Right cheek of the gear frame in a toy robot's rising body. It meets the left cheek at x = 0; y astern, z up, body 8 mm above its lowest position.

It slides on a 20 × 10 mm column centred on x = y = 0. Going 8 mm down it must stop on the column's top, z 188; going 14 mm up, under its rack, z 144, y -11 to -5.

It carries, at (y, z):
- a gear motor outside: 9.4 mm pilot at (31.8, 174.9), ears seated at x -22.3, at (-2.4, 166.2) and (-11.1, 161.2);
- a 7 mm screw journal at (22, 190);
- a 5 mm gear journal at (-18.8, 158);
- a 4 mm spindle at (-18.8, 176), ending at x -9.

Two 2.6 mm screws along x, with their heads on this side, join it to the left cheek at (y, z) = (-12.5, 194) and (16, 147). There the left cheek has 5.6 mm bosses that end at x = 0, and this cheek must centre them.

Body screws pass along y at (x, z) = (-21, 201) and (-20, 130), clamping at y 20 to 22 and 10 to 12. Below, it fills a deck opening at z 103, x to -12.5, y 6.7 to 30.4. Loads: 24 N lifting, up to 34 N along the screw. 50,000 a year.

All the shafts lie along x, so a flat cheek with its bores square to it keeps the gear centres true. It is injection moulded ABS, 1.8 mm thick, pulled along x.

A pair of ribs, 10.5 mm apart, guides the column in front and behind, from z 126 to 197. That leaves 0.25 mm at each of these faces, and at full height 48 mm still bears on the column. Cross walls at z 130 and 196 are the stops.

The motor's pilot sits in a 9.55 mm bore, so the output is centred by the cheek and not by its screws. Two posts take the ears. The spindle has a long boss with a 4.15 mm bore, because it ends short of the cheek.

Two lugs, 2.1 mm thick, are clamped by the body's screws. The tail reaches down to z 85. With the body 14 mm up it still dips 4 mm into the deck, so the opening stays filled. Two screws join the cheeks.

The model, in CadQuery:

```python
"""Frame right."""

import math
import cadquery as cq

WALL = 1.8
RIB_DRAFT = 0.6  # ribs, bosses and bores
PLAY = 0.25  # between mouldings that slide
SCREW_PILOT, SCREW_CLEAR, BOSS_D, WELL_D = 2.1, 2.9, 5.6, 5.8  # for 2.6 screws
LEAD_IN = 0.4  # chamfers on bores, sockets and shaft ends
NEST_H, NEST_D = 2, 5.6  # a screw's boss enters a collar on the other half
COLUMN_HALF = 10
COLUMN_Y = (-5, 5)
COLUMN_TOP = 188
LIFT_RANGE = (-8, 14)  # at its lowest the waist stands 12 above the deck: room for a finger
RACK_Z = (144, 178)
FRAME_X = (COLUMN_HALF + 0.3, COLUMN_HALF + 0.3 + WALL)  # the gear frame's cheeks
TAIL_Y, TAIL_Z = (7, 30), 85  # the part of the frame that dips into the base
SPLIT_Y = 22
UPPER_SCREW, LOWER_SCREW = (21, 201), (20, 130)
TORSO_SCREWS = ((UPPER_SCREW, SPLIT_Y - 2), (LOWER_SCREW, 10))  # each with the y at which the front shell's post ends
BAR_Z = 190
COARSE = 1
CASE_HALF = 11.7
CASE_EARS = ((-34, 9.6), (-44, 9.6))
EAR_T = 1.5
PILOT_D = 9.4
PINION_Z, WHEEL_Z = 12, 24  # the lift's gears
CENTRES = COARSE * (PINION_Z + WHEEL_Z) / 2
TRANSFER = (-18.8, 158)
LIFT_CLUTCH = (TRANSFER[0], TRANSFER[1] + CENTRES)
SCREW_AXIS, GRIP_WAY = (SPLIT_Y, BAR_Z), math.radians(-57)
GRIP_CLUTCH = (SCREW_AXIS[0] + CENTRES * math.cos(GRIP_WAY), SCREW_AXIS[1] + CENTRES * math.sin(GRIP_WAY))
GRIP_SLOPE = 30  # how the module lies
SCREW_D = 7
FRAME_OUTLINE = ((TAIL_Y[0], TAIL_Z), (TAIL_Y[1], TAIL_Z), (TAIL_Y[1], 142), (41, 158), (41, 182), (30, 205), (-8, 205), (-28, 186), (-28, 152), (-11, 126), (TAIL_Y[0], 126))
FRAME_SCREWS = ((-12.5, 194), (16, 147))


def slope(length, draft):
    return abs(length) * math.tan(math.radians(draft))


def rib(start, end, u0, u1, v0, v1, draft):
    """A rectangular rib from one x to another; draft narrows it toward the end."""
    by = 2 * slope(end - start, draft)
    return (
        cq.Workplane("YZ", origin=(start, (u0 + u1) / 2, (v0 + v1) / 2))
        .rect(u1 - u0, v1 - v0)
        .workplane(offset=end - start)
        .rect(u1 - u0 - by, v1 - v0 - by)
        .loft(ruled=True)
    )


def peg(start, end, at, d, draft=0):
    """A round post or hole from one x to another; draft narrows it toward the end."""
    foot, way = cq.Vector(start, *at), cq.Vector(math.copysign(1, end - start), 0, 0)
    if draft:
        return cq.Solid.makeCone(d / 2, d / 2 - slope(end - start, draft), abs(end - start), foot, way)
    return cq.Solid.makeCylinder(d / 2, abs(end - start), foot, way)


def lead_in(mouth, way, at, d, size=LEAD_IN):
    """The chamfer at the mouth of a bore that runs on along x (1) or against it (-1)."""
    return peg(mouth, mouth + way * (size + 0.2), at, d + 2 * size, 45)


STOP_Z = (RACK_Z[0] - LIFT_RANGE[1], COLUMN_TOP - LIFT_RANGE[0])  # ribs that the rack's foot and the column's top meet
SPINDLE_D = 4
JOURNAL_D = 5

# A cheek of the gear frame, drawn as the left one. It carries a module and slides on the column.
inner, outer = FRAME_X
front, back = COLUMN_Y[0] - PLAY, COLUMN_Y[1] + PLAY
ear_top = outer + CASE_HALF - EAR_T
module = cq.Location((*GRIP_CLUTCH, 0), (0, 0, 1), GRIP_SLOPE)
ears = [(module * cq.Location((*ear, 0))).toTuple()[0][:2] for ear in CASE_EARS]

half = cq.Workplane("YZ", origin=(inner, 0, 0)).polyline(FRAME_OUTLINE).close().extrude(WALL)

# guides
guide_z = (126, STOP_Z[1] + 1)
half = half.union(
    cq.Workplane("YZ", origin=(inner, 0, sum(guide_z) / 2))
    .pushPoints([(front - 1, 0), (back + 1, 0)])
    .rect(2, guide_z[1] - guide_z[0])
    .extrude(-2.4)
)

walls = (
    (TAIL_Y[0], TAIL_Y[0] + WALL, TAIL_Z, 134),
    (TAIL_Y[1] - WALL, TAIL_Y[1], TAIL_Z, 136),
    (-10.5, front, STOP_Z[0] - 3.7, STOP_Z[0] + 0.05),
    (front - 2, back + 2, STOP_Z[1] - 0.05, STOP_Z[1] + 1.9),
)
for wall in walls:
    half = half.union(rib(inner, 0, *wall, RIB_DRAFT))

half = half.union(peg(3.3, inner, LIFT_CLUTCH, SPINDLE_D + 2.8, -RIB_DRAFT))
for at in ears:
    half = half.union(peg(ear_top, outer, at, BOSS_D - 0.2, -RIB_DRAFT))

# lugs that the torso's screws clamp
for (x, z), y in TORSO_SCREWS:
    half = (
        half.union(rib(outer, x + 3, y - 0.06, y + 2.06, z - 3.9, z + 3.9, 0.5))
        .cut(cq.Workplane("XZ", origin=(x, y + 3, z)).circle(SCREW_CLEAR / 2).extrude(4))
        .cut(rib(x, x + 4, y - 1, y + 3, z - SCREW_CLEAR / 2, z + SCREW_CLEAR / 2, -1))
    )

# the boss round each screw's recess, with a collar that takes the left half's spigot
for at in FRAME_SCREWS:
    half = (
        half.union(peg(0, inner, at, WELL_D + 2.8, -RIB_DRAFT))
        .union(peg(0, -NEST_H, at, WELL_D + 2.8, RIB_DRAFT))
        .cut(peg(0, -NEST_H, at, NEST_D + 0.1, -1))
        .cut(peg(2, outer + 1, at, WELL_D, -RIB_DRAFT))
        .cut(peg(0, 3, at, SCREW_CLEAR))
    )

# For a module's nose, the transfer gear and a grip screw.
cheek_bores = (
    (GRIP_CLUTCH, PILOT_D + 0.15, outer, -1),
    (TRANSFER, JOURNAL_D + 0.15, inner, 1),
    (SCREW_AXIS, SCREW_D + PLAY, inner, 1),
)
for at, d, mouth, way in cheek_bores:
    half = half.cut(peg(inner, outer, at, d)).cut(lead_in(mouth, way, at, d, 0.3))

half = half.cut(peg(3.3, inner, LIFT_CLUTCH, SPINDLE_D + 0.15, RIB_DRAFT))
half = half.cut(lead_in(3.3, 1, LIFT_CLUTCH, SPINDLE_D + 0.15))

# The holes that the module's screws cut their thread in.
for at in ears:
    half = half.cut(peg(ear_top, outer, at, SCREW_PILOT, RIB_DRAFT))

result = half.mirror("YZ")
```
